- Upper shell of a benchtop centrifuge with mains inside; 2,000 yearly. Millimetres: x right, y back from the rotor's axis, z from the bench.
- Base: edge at z 51.5, reaching x ±135, y -185.5 and 134.5. Screws 2.9 from below: (0, -178), (±118, -65), (±95.5, 95.5).
- Bowl: rim z 164, bore 204, under a 6 mm foam ring, 203 to 211 across, squeezed by a third.
- Lid: gasket, 200 across, lands at z 179.5. Behind, an apron 67 wide hangs to z 175.5, in line with the rim. In front, fingers lift a tab that reaches y -129. Hinge feet: z 172, y 104, x ±42.25, ±55.75. Striker, 4.3 x 8.3, enters at (0, -112.5).
- Lock plate, 2 thick: screws (±57, -116), z 110; top edge held at x ±28, y -108.5.
- Display: 60 x 30, centre (0, -143, 116.5), leaning back 22.5°.
- Keys, 12.5 across: x 0, ±22, ±43, ±61.5; z 84.5, 85.5, 88, 92.5.
- Emergency pin, 3 mm: x 0, z 141.
- Inlet, 51.5 x 31: back, z 70.
- Wiped with ethanol.

With mains inside and this many seats, the shell is injection moulded in flame-retardant PC-ABS, with 3 mm walls, 2 mm at the finger scoop under the lid's tab. Bosses, ribs and forks all point down, so the tool pulls straight. The display's frame and posts are filled up to the wall for the same reason. Only the openings in the front need a slide.

Spills decide the top. The rim stands 3.5 mm above the deck, so liquid on the deck stays out of the chamber. Behind, 93 mm of the rim is cut to z 175 for the lid's apron. That is still 3 mm above the deck there, which is lower and drains off the back. Under the rim a collar reaches down to z 161, 3 mm into the bowl, and drips fall inside. A rib ends at z 168 and squeezes the foam from 6 to 4 mm.

At the hinges the deck is lowered to z 172 for their feet. The striker's slot narrows downward and centres it. The key holes are about 13.5 mm, which leaves the keys 0.5 mm all round. Behind the 3.2 mm release hole two ribs guide the emergency pin. The back is notched round the inlet.

The model, in build123d:

```python
"""Housing."""

from functools import cache
from math import cos, radians, sin, tan
from build123d import *

HOUSING_ROWS = [
    (185.5, 185, 62.5, 180, 66, 1.2, 121.5), (182, 181.3, 64.5, 175, 69, 2.4, 121), (171.5, 170, 68, 159.5, 79, 3.8, 119.5),
    (155.5, 151, 79, 135.5, 113, 3, 117), (143, 134.5, 111, 122.5, 147.5, 1.2, 115), (137.5, 129.5, 139, 118, 165, 0, 114),
    (135, 128, 151, 115.5, 171, 0, 114), (136.5, 129.5, 152, 119.5, 171, 0, 118), (140.5, 133.5, 146, 126, 165, 0, 124),
    (142.5, 135, 141, 127.5, 160, 0, 125), (141, 135, 140, 127.5, 160, 0, 125), (136.5, 131.5, 140, 124.5, 160, 0, 122),
    (134.5, 130, 140, 123.5, 160, 0, 121)]
WALL = 3
SEAM_Z, DECK_Z, RIM_Z, COLLAR_Z = 51.5, 176, 179.5, 161
MOUTH_R, RIM_R = 99, 102
STEP_Z, STEP_W, RIM_GAP_W, RIM_GAP_Z = 172, 156, 93, 175  # the deck and the rim are lower at the hinges
SCOOP_AT, SCOOP_R = (0, -150, 193), 36
RELEASE_Z, RELEASE_D = 141, 3.2
RELEASE_GUIDES = [(-2.7, -129.5), (2.7, -123)]  # two ribs lead the emergency pin to the catch's ramp
DISPLAY = Plane((0, -143, 116.5), x_dir=(1, 0, 0), z_dir=(0, -cos(radians(22.5)), sin(radians(22.5))))
VIEW_W, VIEW_H, DISPLAY_T, DISPLAY_SCREW_X = 60, 30, 7, 38
DISPLAY_PILOT, DISPLAY_PILOT_DEPTH = 1.7, 5.5  # drilled after moulding
KEY_SPOTS = [(0, 84.5), (22, 85.5), (43, 88), (61.5, 92.5)]  # x and z, from the middle outward
KEY_D = 12.5
PILOT = 2.3
BOSS_D = 5.8
CASE_SCREWS = [(0, -178), (-118, -65), (118, -65), (-95.5, 95.5), (95.5, 95.5)]
HINGE_Y = 104
BLADE_X = 42.25
POST_X = 55.75
STRIKER_Y = -112.5
BOWL_TOP_Z = 164
SEAL_R = 101.5
SEAL_RIB_R = (103, 104.6)
SEAL_RIB_Z = 168
SHEET = 2
INLET_Y = 125.5
INLET_Z = 70
INLET_CUT = (47.5, 27.5)
FRONT_Y = -107.5
FRONT_FOOT_Z = 110
FRONT_SCREWS = [(-57, -116), (57, -116)]
FORK_X = 28
FORK_Z = 166.5
LOW = (Align.CENTER, Align.CENTER, Align.MIN)
HIGH = (Align.CENTER, Align.CENTER, Align.MAX)
CUT = Mode.SUBTRACT
UP = Vector(0, 0, 1)
KEYS = [(side * KEY_SPOTS[k][0], KEY_SPOTS[k][1]) for k in range(4) for side in ((1, -1) if k else (1,))]
HINGE_SCREWS = [(side * x, HINGE_Y) for side in (1, -1) for x in (BLADE_X, POST_X)]


def level(z):
    return Plane.XY.offset(z)


def upright(y):
    """The plane at y that faces the user."""
    return Plane.XZ.offset(-y)


def profile(points):
    """The outline through (x, y) or (x, y, corner radius)."""
    with BuildSketch() as outline:
        Polygon(*[p[:2] for p in points], align=None)
        for x, y, radius in (p for p in points if len(p) == 3):
            fillet(outline.vertices().sort_by_distance((x, y, 0))[0], radius)
    return outline.sketch


def turned(points):
    """The profile (r, z) revolved about z."""
    with BuildPart() as body:
        with BuildSketch(Plane.XZ):
            add(profile(points))
        revolve(axis=Axis.Z)
    return body.part


def pegs(spots, d, z, height, draft=0.6):
    """Round bosses or core pins, d across at z, that widen over height (negative: downward)."""
    wide = d / 2 + abs(height) * tan(radians(draft))
    peg = turned([(0, z), (d / 2, z), (wide, z + height), (0, z + height)])
    return [Pos(x, y) * peg for x, y, *_ in spots]


def pilots(spots, d, z, depth):
    """Drafted holes for tapping screws that come from below."""
    return pegs(spots, d - (depth - 4) / 50, z + depth, -depth - 1)


def ring(radii, heights):
    """The right half of a closed curve, one point each 15 degrees from the front."""
    heights = heights if isinstance(heights, tuple) else [heights] * 13
    return [Vector(0, -r, z).rotate(Axis.Z, 15 * k) for k, (r, z) in enumerate(zip(radii, heights))]


def inward(curve, by, below=None, above=None):
    """The curve moved into the body, square to the skin that runs from below to above."""
    along = [Vector(1, 0, 0), *(b - a for a, b in zip(curve, curve[2:])), Vector(-1, 0, 0)]
    rise = [(p - a).normalized() + (b - p).normalized() for a, p, b in zip(below, curve, above)] if below else [UP] * 13
    by = by if isinstance(by, list) else [by] * 13
    return [p - t.cross(u).normalized() * d for p, t, u, d in zip(curve, along, rise, by)]


def blend(below, crease, above, size):
    """Three curves that round off a crease."""
    a, b = ([p + (q - p) * (size / ((q - p).length + 3 * size)) for p, q in zip(crease, side)] for side in (below, above))
    return [a, [(p + q * 2 + r) / 4 for p, q, r in zip(a, crease, b)], b]


def skin(*bands):
    """A solid lofted smoothly through each band of curves, with flat ends."""
    def closed(half):
        ends = [Vector(half[1].X, 0, 0), Vector(-half[-2].X, 0, 0)]
        right = Edge.make_spline(half, ends, parameters=list(range(len(half))), scale=False)
        return Wire([right, right.mirror(Plane.YZ)])
    faces = [face for band in bands for face in Shell.make_loft([closed(c) for c in band]).faces()]
    return Solid(Shell([Face(closed(bands[0][0])), *faces, Face(closed(bands[-1][-1]))])).fix()


@cache
def housing_form(wall=0):
    seam_r, shoulder_r, shoulder_z, ridge_r, ridge_z, hollow, deck_r = zip(*HOUSING_ROWS)
    seam, shoulder, ridge, deck = ring(seam_r, SEAM_Z - wall), ring(shoulder_r, shoulder_z), ring(ridge_r, ridge_z), ring(deck_r, DECK_Z)
    seam, shoulder, ridge = inward(seam, wall), inward(shoulder, wall, seam, ridge), inward(ridge, wall, shoulder, deck)
    deck = inward(ring(deck_r, DECK_Z - wall), 0.7 * wall)
    panel = [[d + (r - d) * down - h * share for d, r, h in zip(deck, ridge, ring(hollow, 0))] for down, share in ((0.8, 1), (0.4, 0.4))]
    low, mid, top = blend(seam, shoulder, ridge, 1.5), blend(shoulder, ridge, panel[0], 2), blend(panel[1], deck, inward(deck, 3), 1.5)
    return skin([seam, low[0]], low, [low[2], mid[0]], mid, [mid[2], *panel, top[0]], top)


@cache
def key_seat(x, z):
    """The plane that touches the panel at a key."""
    point, normal = min(housing_form().find_intersection_points(Axis((x, -200, z), (0, 1, 0))), key=lambda hit: hit[0].Y)
    return Plane(point, x_dir=normal.cross(Vector(0, 1, 0)), z_dir=normal)


def key_rod(x, z, *steps):
    """A rod along y through circles (diameter, height over the panel) that lie parallel to the panel."""
    seat = key_seat(x, z)
    planes = [Plane(seat.origin + (0, h / seat.z_dir.Y, 0), seat.x_dir, seat.z_dir) for _, h in steps]
    return Solid.make_loft([Wire.make_circle(d / 2, plane) for (d, _), plane in zip(steps, planes)], ruled=True)


@cache
def front_openings():
    """Key holes, display window and emergency release hole: all open toward -y."""
    with BuildPart() as openings:
        for x, z in KEYS:
            add(key_rod(x, z, (KEY_D + 0.8, -5), (KEY_D + 1.1, 4)))
        for depth, wider, higher in ((-1, 0, 0), (2, 0.2, 0.2), (12, 1, 0)):
            shift = -depth * DISPLAY.y_dir.Y / DISPLAY.y_dir.Z
            with BuildSketch(DISPLAY.offset(depth)):
                flare = 14 if depth > 2 else 0
                with Locations((0, shift + 0.4 * flare)):
                    RectangleRounded(VIEW_W + wider, VIEW_H + higher + flare, 1 + flare / 7)
        loft(ruled=True)
        with BuildSketch(upright(-133)):
            with Locations((0, RELEASE_Z)):
                Circle(RELEASE_D / 2)
        extrude(amount=14, taper=-1.5)
    return openings.part


def display_seat():
    """The frame and two posts behind the window, filled straight up to the wall."""
    with BuildPart() as seat:
        for x, w, h, depth in ((0, VIEW_W + 5, VIEW_H + 5, 0), (-DISPLAY_SCREW_X, 4.6, 5, DISPLAY_T), (DISPLAY_SCREW_X, 4.6, 5, DISPLAY_T)):
            foot, head = (DISPLAY.from_local_coords((x, side * h / 2, -depth)) for side in (-1, 1))
            for p in (foot + (0, -14, -4), foot, head, head + (0, -0.4, 20)):
                with BuildSketch(level(p.Z)):
                    with Locations((x, p.Y)):
                        Rectangle(w + 0.024 * (p.Z - foot.Z), p.Y + 170, align=(Align.CENTER, Align.MAX))
            loft(ruled=True)
    return seat.part


def front_plate_ribs():
    """A gusset on each of the front plate's bosses, two forks under the deck that hold its top edge, and the emergency pin's guides."""
    with BuildPart() as ribs:
        with BuildSketch(level(FRONT_FOOT_Z + 1)):
            with Locations(*FRONT_SCREWS):
                Rectangle(1.6, 30, align=(Align.CENTER, Align.MAX))
        extrude(amount=50, taper=-0.6)
        with BuildSketch(level(FORK_Z)):
            for y, depth in ((FRONT_Y - SHEET - 4.2, 8), (FRONT_Y + 1.7, 3)):
                with Locations((-FORK_X, y), (FORK_X, y)):
                    Rectangle(1.8, depth)
        extrude(amount=10, taper=-0.6)
        with BuildSketch(level(RELEASE_Z - 5)):
            with Locations(*RELEASE_GUIDES):
                Rectangle(1.8, 20, align=(Align.CENTER, Align.MAX))
        extrude(amount=35, taper=-0.6)
    return ribs.part


def inlet_notch():
    with BuildPart() as notch:
        with BuildSketch(upright(INLET_Y - 3)):
            with Locations((0, SEAM_Z - 1)):
                Trapezoid(INLET_CUT[0] + 10, INLET_Z + 17.5 - SEAM_Z, 86.5, align=(Align.CENTER, Align.MIN))
        extrude(amount=-60)
    return notch.part


@cache
def housing_moulding():
    with BuildPart() as room:
        add(housing_form(WALL))
        with BuildSketch(level(STEP_Z - WALL)):
            with Locations((0, 100)):
                Rectangle(STEP_W + 2 * WALL, 80)
            Circle(RIM_R - 2, mode=CUT)
        extrude(amount=10, taper=-1, mode=CUT)
        add(turned([(0, COLLAR_Z), (SEAL_R - 1.1, COLLAR_Z), (SEAL_R, BOWL_TOP_Z), (SEAL_R + 0.2, DECK_Z), (0, DECK_Z)]), mode=CUT)
        add(turned([*[(r, SEAL_RIB_Z) for r in SEAL_RIB_R], (SEAL_RIB_R[1] + 0.15, DECK_Z), (SEAL_RIB_R[0] - 0.15, DECK_Z)]), mode=CUT)
        with Locations(SCOOP_AT):
            Sphere(SCOOP_R + 2, mode=CUT)
        add(pegs(CASE_SCREWS, BOSS_D, SEAM_Z, 115, 0.5) + pegs(FRONT_SCREWS, BOSS_D, FRONT_FOOT_Z, 50, 0.5), mode=CUT)
        with BuildSketch(level(SEAM_Z + 1)):  # ribs from the case bosses to the wall
            for x, y in CASE_SCREWS:
                SlotCenterPoint((1.03 * x, 1.03 * y), (1.05 * x, 1.05 * y), 1.8)
        extrude(amount=112, taper=-0.6, mode=CUT)
        add(front_plate_ribs(), mode=CUT)
        add(display_seat(), mode=CUT)
        with Locations(DISPLAY):
            Box(VIEW_W + 4, VIEW_H + 4, DISPLAY_T, align=HIGH)
    with BuildPart() as housing:
        add(housing_form())
        with BuildSketch(level(STEP_Z)):
            with Locations((0, 100)):
                Rectangle(STEP_W, 80)
        extrude(amount=10, taper=-10, mode=CUT)
        add(turned([(0, STEP_Z - 1), (RIM_R + 0.3, STEP_Z - 1), (RIM_R, RIM_Z - 0.5), (RIM_R - 0.5, RIM_Z), (0, RIM_Z)]))
        with BuildSketch(level(RIM_GAP_Z)):
            with Locations((0, 100)):
                Rectangle(RIM_GAP_W, 40)
        extrude(amount=5, taper=-10, mode=CUT)
        with BuildSketch(level(DECK_Z - 0.2)):  # seat of the warning label
            Circle(117.5)
            Circle(105, mode=CUT)
            Polygon((0, 0), (-52, -130), (52, -130), align=None, mode=Mode.INTERSECT)
        extrude(amount=1, mode=CUT)
        with Locations(SCOOP_AT):
            Sphere(SCOOP_R, mode=CUT)
        add(room.part, mode=CUT)
        add(pegs([(0, 0)], 2 * MOUTH_R, COLLAR_Z - 1, 25, 1), mode=CUT)
        add(front_openings(), mode=CUT)
        for z, w, d in ((DECK_Z - WALL - 0.5, 4.5, 9.2), (DECK_Z + 0.5, 7, 9.4)):  # the striker's slot narrows to centre it
            with BuildSketch(level(z)):
                with Locations((0, STRIKER_Y)):
                    Rectangle(w, d)
        loft(mode=CUT)
        add(inlet_notch(), mode=CUT)
        add(pegs(HINGE_SCREWS, 6.2, STEP_Z - WALL - 1, 5), mode=CUT)
        add(pilots(CASE_SCREWS[:1], PILOT, SEAM_Z, 9) + pilots(CASE_SCREWS[1:], PILOT, SEAM_Z, 24), mode=CUT)
        add(pilots(FRONT_SCREWS, PILOT, FRONT_FOOT_Z, 24), mode=CUT)
    return housing.part


with BuildPart() as housing:
    add(housing_moulding())
    with Locations(DISPLAY.offset(-DISPLAY_T)), GridLocations(2 * DISPLAY_SCREW_X, 0, 2, 1):
        Cylinder(DISPLAY_PILOT / 2, DISPLAY_PILOT_DEPTH, align=LOW, mode=CUT)

result = housing.part
```
